The cabinet of a mobile robot needs a skin round its rear end, which also carries three controls. Annual need: 100. Distances are from the cabinet's middle, heights from the floor.

- It follows the edge of the deck above: 841 × 540 mm overall, corners of radius 130, ends bowed to radius 800. The deck's underside is at 667.
- The flat side panels end 274.7 from the middle.
- A scanner looks out below; nothing may hang under 290.
- Controls: an emergency stop with a head 40 mm across and 31 high, a key switch and a charge socket, each 29 mm across. All need 22.3 mm holes and 42 mm of depth behind.
- The robot's bumper stands 447 from the middle. It must meet a flat wall before any control does.
- Hands touch the outside.
- Two flat flanges, made separately, are welded inside its upper and lower edges and take the screws to the frame; the skin itself needs no screw holes.

The shape curves in plan only, so it can be rolled from flat sheet: 1.5 mm DC01, laser-cut, with no mould. It stands from 292 to 667 mm and starts 275.7 mm from the middle, which leaves a 1 mm seam to each side panel.

The stop button decides where the controls go. At the crown of the bow its head would reach 420 + 31 = 451 mm, past the bumper. Moved 150 mm to one side, the skin has fallen back to 406 mm and the head ends near 438. That is still on the gentle bow, short of the tight corner, so the nuts seat almost flat.

All three sit in one column there, the stop on top at 620 mm, the others at 550 and 500. The holes are drilled after rolling, so that they stay round. The outer edges are broken by 0.4 mm before coating.

The part in FreeCAD (millimetres):

```python
"""Rear wrap."""

from math import asin, cos, degrees, radians, sin
import FreeCAD as App
import Part
from FreeCAD import Vector

LEAD_IN = 0.5
EDGE_BREAK = 0.4  # on cut edges that a hand meets


class Outline:
    """A plan with straight sides, round corners and bowed ends."""

    def __init__(self, length, width, corner_r, bow_r):
        self.length, self.width, self.corner_r, self.bow_r = length, width, corner_r, bow_r
        self.corner_y, self.bow_x = width / 2 - corner_r, length / 2 - bow_r
        self.bow_angle = degrees(asin(self.corner_y / (bow_r - corner_r)))
        self.corner_x = self.bow_x + (bow_r - corner_r) * cos(radians(self.bow_angle))


BASE_W = 540
CABINET = Outline(841, BASE_W, 130, 800)
CABINET_Z, DECK_Z = 292, 670
SKIN_T = 1.5
DECK_T = 3
SKIN_TOP = DECK_Z - DECK_T
BUTTON_HOLE = 22.3
STOP_AT = (150, 620)  # round the bow, so that the contact edge meets a wall first
REAR_CONTROLS = [(-STOP_AT[0], z) for z in (STOP_AT[1], 550, 500)]  # stop button, brake switch and charge socket


def polar(r, angle, z=0):
    return Vector(r * cos(radians(angle)), r * sin(radians(angle)), z)


def drilled(shape, places, d, depth):
    tools = [
        Part.makeCylinder(d / 2, depth + LEAD_IN, point - outward * depth, outward)
        for point, outward in places
    ]
    return shape.cut(tools)


def plan(inset, of):
    """The bowed end of the outline and its two corners, so far inside."""
    r = of.corner_r - inset
    corner = Vector(of.corner_x, of.corner_y, CABINET_Z)
    side = corner + polar(r, 90)
    middle = corner + polar(r, (90 + of.bow_angle) / 2)
    end = corner + polar(r, of.bow_angle)
    bow = Vector(of.bow_x + of.bow_r - inset, 0, CABINET_Z)

    def opposite(p):
        return Vector(p.x, -p.y, p.z)

    arcs = [
        Part.Arc(opposite(side), opposite(middle), opposite(end)),
        Part.Arc(opposite(end), bow, end),
        Part.Arc(end, middle, side),
    ]
    return [arc.toShape() for arc in arcs], opposite(side), side


def outer_cut_edges(shell, of):
    """Where the cut faces of a rolled or folded sheet meet its outside."""

    def is_outer(edge):
        if isinstance(edge.Curve, Part.Circle):
            return min(abs(edge.Curve.Radius - r) for r in (of.corner_r, of.bow_r)) < 0.01
        return abs(abs(edge.CenterOfMass.y) - of.width / 2) < 0.01

    return [edge for edge in shell.Edges if is_outer(edge)]


def button_place(y, z):
    """A point on the bow and the direction outward."""
    angle = degrees(asin(y / CABINET.bow_r))
    return Vector(CABINET.bow_x, 0, 0) + polar(CABINET.bow_r, angle, z), polar(1, angle)


buttons = REAR_CONTROLS

outside, outside_start, outside_end = plan(0, CABINET)
inside, inside_start, inside_end = plan(SKIN_T, CABINET)
first_end = Part.LineSegment(inside_start, outside_start).toShape()
last_end = Part.LineSegment(outside_end, inside_end).toShape()
profile = Part.Face(Part.Wire(outside + [last_end] + inside[::-1] + [first_end]))

part = profile.extrude(Vector(0, 0, SKIN_TOP - CABINET_Z))
part = part.makeChamfer(EDGE_BREAK, outer_cut_edges(part, CABINET))
part = drilled(part, [button_place(*at) for at in buttons], BUTTON_HOLE, 2 * SKIN_T)

result = part
Part.show(result)
```
